The left of two arms that carry a bench evaporator's lid; gas hoses run through it. x leftward from the middle, y from the front, z from the bench, lid closed.

- Room: x 154 to 201, above a deck at z 235.
- Hinge axis: y 241, z 261. Fixed lug: x 186 to 192, radius 12.5, a 1.5 mm friction washer on each face, 10 mm pin.
- The lug's foot, top at z 244, begins at y 199.5. The lid stops on it at 104 degrees, with 1.45 kN.
- Lid plate: seat at z 265.75 up to y 212; M5 studs at x 178.5, y 34 and 166.
- Two turning 10 mm bars end at x 163; y 76 and 154, z 250.
- Eight 3 mm hoses enter along the axis from inside, and leave inward in fours, one above the other, at y 96 and 174, z 249. They are laid from below, under a 2 mm cover.
- Solvent vapour. 200 a year.

Bores, seat and stop must agree closely, so I mill the arm from 6061-T6 bar in four set-ups and anodise it.

An 8 mm ear beside the lug holds the pin by a press fit. A 26 mm pocket clears the lug by 0.5 mm. Behind y 198 the underside steps up to z 245, 1 mm over the foot. The rear end slopes by 14 degrees, so at 104 degrees it lands flat, 6 to 11 mm behind the axis. Its face of about 5 x 28 mm sees 10 MPa.

The hoses come in through a 16 mm hole on the axis and lie in a channel 25 mm wide and 20 deep, open below. Two slots of 8 x 13.2 mm let them out; four hoses at 3.2 mm pitch take 12.6. The cover sits in a 2 mm recess on four M3 screws. The bars end in bores through the channel's 10 mm inner wall, countersunk to lead them in.

The part in CadQuery (millimetres):

```python
"""Left arm. Here x runs to the right from the middle, so the arm lies at negative x."""

import math
import cadquery as cq

HALF_W = 200
DEPTH = 390
TOP = 276
CORNER_R = 16
STEP_Y = 199
STEP_TOP = 244
PIVOT_Y, PIVOT_Z, LID_OPEN = 241, 261, 104
ARM_IN = 155
ARM_Z = (236, 266)
PLATE_REAR = 212
ARM_MID = (ARM_IN + HALF_W) / 2
LINER_T = 0.25  # the film under the lid plate
LID_SEAT = ARM_Z[1] - LINER_T
EAR_X = (176.5, 184.5)
LUG_R = 12.5
PIN_D = 10
KNOBS = [(-178.5, y) for y in (34, 166)]
ARM_COVER_T, ARM_COVER_Y = 2, (20, 188)
ARM_COVER_SCREWS = [(-ARM_MID + a, y) for y in (28, 160) for a in (-16, 16)]
BAR_Y = (76, 154)
BAR_Z = 250
BAR_D = 10
HOSE_BEHIND = 20
HOSE_Z = 249.2
COARSE = {3: 0.5, 5: 0.8}
UP = 1
DOWN = -1


def about(middle, size):
    return middle - size / 2, middle + size / 2


def block(xs, ys, zs, r, along="Z"):
    """A block over three spans, its edges along one axis rounded."""
    return (
        cq.Workplane("XY", origin=(xs[0], ys[0], zs[0]))
        .box(xs[1] - xs[0], ys[1] - ys[0], zs[1] - zs[0], centered=False)
        .edges("|" + along)
        .fillet(r)
    )


def peg(x, d, length):
    """A cylinder on the pivot's axis, from x to the right."""
    return cq.Workplane("YZ", origin=(x, PIVOT_Y, PIVOT_Z)).circle(d / 2).extrude(length)


def tapped(points, z, way, d, depth):
    """Threads, drilled two pitches deeper; all are blind but the rear M5 one, which opens into the hoses' channel."""
    plane = cq.Workplane("XY", origin=(0, 0, z))
    thread = plane.pushPoints(points).circle(d / 2).extrude(way * depth)
    drill = plane.pushPoints(points).circle(round(d - COARSE[d], 1) / 2).extrude(way * (depth + 2 * COARSE[d]))
    return thread.union(drill)


(bottom, top), y, z, rise, step = ARM_Z, PIVOT_Y, PIVOT_Z, PLATE_REAR + 0.5, STEP_TOP + 1
knuckle = z - step
lean = math.radians(LID_OPEN - 90)
heel = [(y + (z - STEP_TOP - up * math.sin(lean)) / math.cos(lean), z + up) for up in (10, TOP - z)]  # lands flat on the lug's foot

arm = (
    cq.Workplane("YZ", origin=(-HALF_W, 0, 0))
    .moveTo(0, bottom)
    .lineTo(STEP_Y - 1, bottom)
    .lineTo(STEP_Y - 1, step)
    .lineTo(y, step)
    .threePointArc((y + knuckle * math.sqrt(0.5), z - knuckle * math.sqrt(0.5)), (y + knuckle, z))
    .lineTo(y + knuckle, z + 1)
    .lineTo(*heel[0])
    .lineTo(*heel[1])
    .lineTo(rise, TOP)
    .lineTo(rise, LID_SEAT)
    .lineTo(0, LID_SEAT)
    .close()
    .extrude(HALF_W - ARM_IN)
    .edges("|Z")
    .edges("<X")
    .edges("<Y")
    .fillet(CORNER_R)
)

clear = LUG_R + 0.5
arm = arm.cut(peg(-HALF_W, 2 * clear, HALF_W - EAR_X[1]))  # round the lug
arm = arm.cut(
    cq.Workplane("YZ", origin=(-HALF_W, 0, 0))
    .polyline([(y - 10, bottom), (y + 20, bottom), (y + 20, z + clear), (y, z + clear), (y, z), (y - 10, z)])
    .close()
    .extrude(HALF_W - EAR_X[1])
)
arm = arm.cut(block((-EAR_X[0], -ARM_IN - 4), (173, DEPTH), (bottom, top - 2.5), 5.5))
arm = arm.cut(block((-EAR_X[0], -ARM_IN - 4), (rise + 3, DEPTH), (bottom, TOP - 5), 5.5))
arm = arm.cut(peg(-EAR_X[1], PIN_D, EAR_X[1] - EAR_X[0]))  # H7, the pin is pressed in
arm = arm.cut(peg(-ARM_IN - 4, 16, 4))
arm = arm.cut(block(about(-ARM_MID, 42), ARM_COVER_Y, (bottom, bottom + ARM_COVER_T), 3.5))
arm = arm.cut(tapped(ARM_COVER_SCREWS, bottom + ARM_COVER_T, UP, 3, 7))
arm = arm.cut(tapped(KNOBS, LID_SEAT, DOWN, 5, 10))

arm = arm.cut(block((-HALF_W + 10, -ARM_IN - 10), (50, 184), (ARM_Z[0], ARM_Z[1] - 10), 5.5))  # the hoses' channel
arm = (
    arm.copyWorkplane(cq.Workplane("YZ", origin=(-ARM_IN, 0, 0)))
    .pushPoints([(v, BAR_Z) for v in BAR_Y])
    .cskHole(BAR_D, BAR_D + 2, 90, depth=10)
)
for v in BAR_Y:
    arm = arm.cut(block((-ARM_IN - 10, -ARM_IN), about(v + HOSE_BEHIND, 8), about(HOSE_Z, 13.2), 2.5, "X"))

result = arm
```
